A small servo needs the wheel that its motor pinion drives. Datum: the wheel's underside, z = 0, on its axis.

- Pinion: brass, 9 teeth, module 0.2, 20 degrees, shifted +0.45, 5.0 mm away, 15,100 rpm. It covers z = -0.35 to 1.65.
- The wheel is fixed on a bronze stub: 12 cropped gear teeth, 3.59 mm across and 1.3 mm long, entering from above up to a shoulder.
- Torque at motor stall: 16 mN m at most.
- A bush face lies at z = -0.05, and another wheel passes over at z = 1.7.
- This is the fastest mesh, and it should be quiet. Backlash 0.04 mm, in light grease.
- The shop's finest hob is module 0.3.
- 50,000 a year.

Module 0.2 is too fine for the shop's hobs, but a mould can form it. Acetal is quiet against brass and strong enough: 16 mN m at a 4.1 mm pitch radius is only 3.9 N on a 1.3 mm face. The 5.0 mm centre distance means 50 teeth in all, so the wheel has 41.

The bore is 3.5 mm, 0.09 under the stub, whose teeth bite into it like a knurl. That press also stretches the wheel. The teeth are therefore moulded 0.06 mm under size, 8.36 mm across, and grow to 8.42 when fitted. Moulded to full size, they would eat into the backlash.

One gate at the side would fill the ring unevenly and spoil its roundness. Three gates on a 5.5 mm circle fill it evenly. Their pips sit in wells 0.4 mm deep and end 0.1 mm below the surface, so nothing stands proud of the underside.

The model, in FreeCAD:

```python
"""First wheel."""

import math
import FreeCAD as App
import Part
from FreeCAD import Vector

LEAD_IN = 0.15
MODULE, ANGLE, WHEEL, SHIFT, BACKLASH, FACE = 0.2, 20, 41, 0.45, 0.04, 1.3
DEDENDUM, ROOT_ROUND, EDGE = 1.25, 0.35, 0.1
WHEEL_BORE = 3.5
FIRST_WHEEL_STRETCH = 0.06  # the acetal wheel is moulded so much under size across its teeth; its stub stretches it to size
GATES, GATE_CIRCLE, GATE_WELL_D, GATE_WELL_DEPTH, GATE_D, GATE_PIP_H = 3, 5.5, 1.4, 0.4, 0.6, 0.3  # of the acetal wheel


def sin(angle):
    return math.sin(math.radians(angle))


def cos(angle):
    return math.cos(math.radians(angle))


def tan(angle):
    return math.tan(math.radians(angle))


def at(r, turn, z=0):
    return Vector(r * cos(turn), r * sin(turn), z)


def wheel_tip(module):
    return module * (WHEEL + 2 - 2 * SHIFT)


def bore(d, z, to, lead_in):
    """The room of a round hole that opens at z, with a lead-in, and ends at another height."""
    r = d / 2
    points = [(0, z), (r + lead_in, z), (r, z - lead_in), (r, to), (0, to), (0, z)]
    profile = Part.Face(Part.makePolygon([Vector(x, 0, h) for x, h in points]))
    return profile.revolve(Vector(0, 0, 0), Vector(0, 0, 1), 360)


def involute_teeth(module, angle, count, shift, tip_d, backlash=0, dedendum=DEDENDUM):
    """The outline of a spur gear, with a tooth on +x."""
    pitch_r, tip_r = module * count / 2, tip_d / 2
    base_r, root_r = pitch_r * cos(angle), pitch_r - (dedendum - shift) * module
    thickness = module * (math.pi / 2 + 2 * shift * tan(angle)) - backlash

    def half_tooth(r):
        roll = math.acos(min(base_r / r, 1))
        return math.degrees(thickness / (2 * pitch_r) + tan(angle) - math.radians(angle) - math.tan(roll) + roll)

    foot_r = root_r + ROOT_ROUND * module
    start_r = max(base_r, foot_r)
    flank = (start_r, (start_r + tip_r) / 2, tip_r)
    pitch, foot, land = 360 / count, half_tooth(start_r), half_tooth(tip_r)
    curves = []
    for k in range(count):
        mid = k * pitch
        if start_r > foot_r:
            curves.append(Part.LineSegment(at(foot_r, mid - foot), at(start_r, mid - foot)))
        curves.append(Part.Arc(*[at(r, mid - half_tooth(r)) for r in flank]))
        curves.append(Part.Arc(at(tip_r, mid - land), at(tip_r, mid), at(tip_r, mid + land)))
        curves.append(Part.Arc(*[at(r, mid + half_tooth(r)) for r in reversed(flank)]))
        if start_r > foot_r:
            curves.append(Part.LineSegment(at(start_r, mid + foot), at(foot_r, mid + foot)))
        curves.append(Part.Arc(at(foot_r, mid + foot), at(root_r, mid + pitch / 2), at(foot_r, mid + pitch - foot)))
    return Part.Face(Part.Wire([curve.toShape() for curve in curves]))


def wheel_of(stretch=0):
    """The stub enters from above, by the chamfer; the teeth lie under size by what it stretches them."""
    module = MODULE * (1 - stretch / wheel_tip(MODULE))
    teeth = involute_teeth(module, ANGLE, WHEEL, -SHIFT, wheel_tip(module), BACKLASH)
    return teeth.extrude(Vector(0, 0, FACE)).cut(bore(WHEEL_BORE, FACE, 0, LEAD_IN))


def make_first_wheel():
    """Acetal, to quieten the fastest mesh. The pips of its gates are sunk in wells in the underside."""
    wheel = wheel_of(FIRST_WHEEL_STRETCH)
    for k in range(GATES):
        turn = k * 360 / GATES
        well = Part.makeCone(GATE_WELL_D / 2, GATE_WELL_D / 2 - EDGE, GATE_WELL_DEPTH, at(GATE_CIRCLE / 2, turn))
        pip = Part.makeCylinder(GATE_D / 2, GATE_PIP_H, at(GATE_CIRCLE / 2, turn, GATE_WELL_DEPTH - GATE_PIP_H))
        wheel = wheel.cut(well.cut(pip))
    return wheel


result = make_first_wheel()
Part.show(result)
```
